- Upright that carries a height-adjustable armrest on a therapy chair. Patients push up on it to stand.
- Datum: the axis of the horizontal 16 mm round steel tube on which the post stands.
- The armrest's sleeve has a 16.4 mm bore. A clamping knob with a 4 mm tip goes through its wall, 20 mm above its lower end, and must travel from 64 to 174 mm above the datum. The tube under the post runs from front to back, and on the chair's right the knob is at the front.
- At the lowest setting the plate on top of the sleeve is 212 mm above the datum.
- The base turns round by 180° to serve the chair's other side. The armrest must toe in by 11° on both.
- Load: 750 N down, 96 mm in front of the post.
- 300 a year.

The load makes 750 × 96 = 72 N·m, the same all the way down the post. The sleeve allows 16 mm, and a tube of that size would lose too much to grooves, so the post is solid S355 bar. With both grooves cut, the stress is about 210 MPa.

The knob's tip runs in a groove 4.2 mm wide and 1.5 mm deep, which keeps the armrest pointing the right way and stops it at the top. Turned round with the base, the armrest would point backward, so there is a second groove. It lies 180 - 2 × 11 = 158° from the first, because the toe-in changes sides too.

The post ends 212 mm above the datum. At the lowest setting the plate rests on it and the knob carries nothing. The foot is coped to the 16 mm tube, so the weld runs round a close fit.

At the higher settings the knob alone doesn't hold the load. An M6 turned by hand to 1.5 N·m, it presses with about 1500 / (0.2 × 6) = 1250 N. Friction at its tip and behind the post then holds 2 × 0.15 × 1250 = 375 N of the 750 N, so without a pin the armrest can slide down under a patient who is standing up. The post therefore has five 5.1 mm holes right through it, crosswise to the tube, at 63, 85, 107, 129 and 151 mm above the datum. A 5 mm ball lock pin goes into one of them and the sleeve's lower end stands on it. The pin's grip is 20 mm, the sleeve's outside diameter. It is pushed in with the sleeve raised just clear of the hole, so that its head stops against the sleeve's side and the sleeve stands on the shank. With the sleeve higher up, the head would go in as far as the 16 mm post and lie under the sleeve's wall; the pin is then drawn out and put in again with the sleeve lower. Between the holes only the knob holds, so the armrest is used at its lowest setting and at these five. The holes raise the stress to about 250 MPa, and S355 yields at 355 MPa.

The part in CadQuery (millimetres):

```python
"""Armrest post. Solid, for a patient who pushes up on the armrest. The knob's tip runs in one groove on the right of the chair and in the other on its left, so that the armrest points forward and toes in on both.
z = 0 lies 24 mm below the brief's datum; -Y is forward when the post stands on the chair's right."""

import math

import cadquery as cq

REST, REST_RANGE = 272, (242, 352)  # top of the armrest's 6 mm plate above z = 0: one setting, and the range
GROOVE_W = 4.2
GROOVE_DEPTH = 1.5
HOOP = (16, 2.5)
HOOP_Z = 24
REST_POST_D = 16
REST_POST_TOP = 236
REST_KNOB_Z = 118
TRAY_TOE = 11


def groove(face, ends, bearing, width=GROOVE_W, depth=GROOVE_DEPTH):
    """A round-ended groove along z between two centres."""
    x, y = math.cos(math.radians(bearing)), math.sin(math.radians(bearing))
    plane = cq.Plane(origin=(face * x, face * y, sum(ends) / 2), xDir=(0, 0, 1), normal=(x, y, 0))
    return cq.Workplane(plane).slot2D(abs(ends[1] - ends[0]) + width, width).extrude(-depth)


REST_GROOVE = (REST_KNOB_Z + REST_RANGE[0] - REST - 1, REST_KNOB_Z + REST_RANGE[1] - REST)
REST_BEARINGS = (-90, 90 - 2 * TRAY_TOE)
PIN_HOLE = 5.1  # for a 5 mm ball lock pin, which carries the armrest's sleeve above the lowest setting
PIN_HOLES_Z = [HOOP_Z + height for height in (63, 85, 107, 129, 151)]

post = (
    cq.Workplane("XY", origin=(0, 0, HOOP_Z + 3))
    .circle(REST_POST_D / 2)
    .extrude(REST_POST_TOP - HOOP_Z - 3)
    .cut(cq.Workplane("XZ", origin=(0, 0, HOOP_Z)).circle(HOOP[0] / 2).extrude(40, both=True))
)
for bearing in REST_BEARINGS:
    post = post.cut(groove(REST_POST_D / 2, REST_GROOVE, bearing))
post = post.cut(
    cq.Workplane("YZ")
    .pushPoints([(0, z) for z in PIN_HOLES_Z])
    .circle(PIN_HOLE / 2)
    .extrude(40, both=True)
)

result = post
```
